- Function: backs a thin spring leaf where a toothed belt is clamped between that leaf and a grooved jaw.
- Datum: the clamp's centre, on the leaf's outer face.
- Jaw: 31 mm along the belt and 48 mm across it, with four M4 threads at ±8 mm along and ±18.5 mm across.
- The leaf is 0.76 mm thick and has clearance holes at the same places.
- The belt, up to 25 mm wide, runs through the middle. Squeezed, it pushes outward on the leaf; allow 1,000 N.
- From 16 mm along the belt, the leaf must stay free to bend.
- Dry, enclosed surroundings.
- Make 60 a year.

The leaf is too thin to hold the belt down between screws 37 mm apart, so this plate does it. It is a flat rectangle with the jaw's outline, 31 × 48 mm, laser-cut from steel sheet, tumbled and zinc plated.

Thickness is the real choice. With 1,000 N spread over 25 mm of belt, the moment at the middle is 500 × (18.5 − 6.25) = 6,100 N mm. In 3.04 mm sheet that is about 130 MPa. In 1.9 mm sheet it would be about 330 MPa, and the plate would bow and let the belt's teeth climb.

The end lies 15.5 mm from the centre, so the leaf can bend freely from there. Four 4.5 mm holes pass the M4 screws, and 2 mm corner radii leave no sharp points.

The part in CadQuery (millimetres):

```python
"""Jaw plate."""

import cadquery as cq

SIDES = (-1, 1)

CLEAR = {3: 3.4, 4: 4.5, 5: 5.5, 6: 6.6, 8: 9, 10: 11, 12: 13.5}
ANGLE_T = 3.04
JAW_L = 31
JAW_W = 48
LINK_SCREW_Y = 18.5
JAW_SCREWS = [(a * 8, b * LINK_SCREW_Y) for a in SIDES for b in SIDES]

result = (
    cq.Workplane("XY")
    .rect(JAW_L, JAW_W)
    .extrude(ANGLE_T)
    .edges("|Z")
    .fillet(2)
    .faces(">Z")
    .workplane(origin=(0, 0, ANGLE_T))
    .pushPoints(JAW_SCREWS)
    .hole(CLEAR[4])
)
```
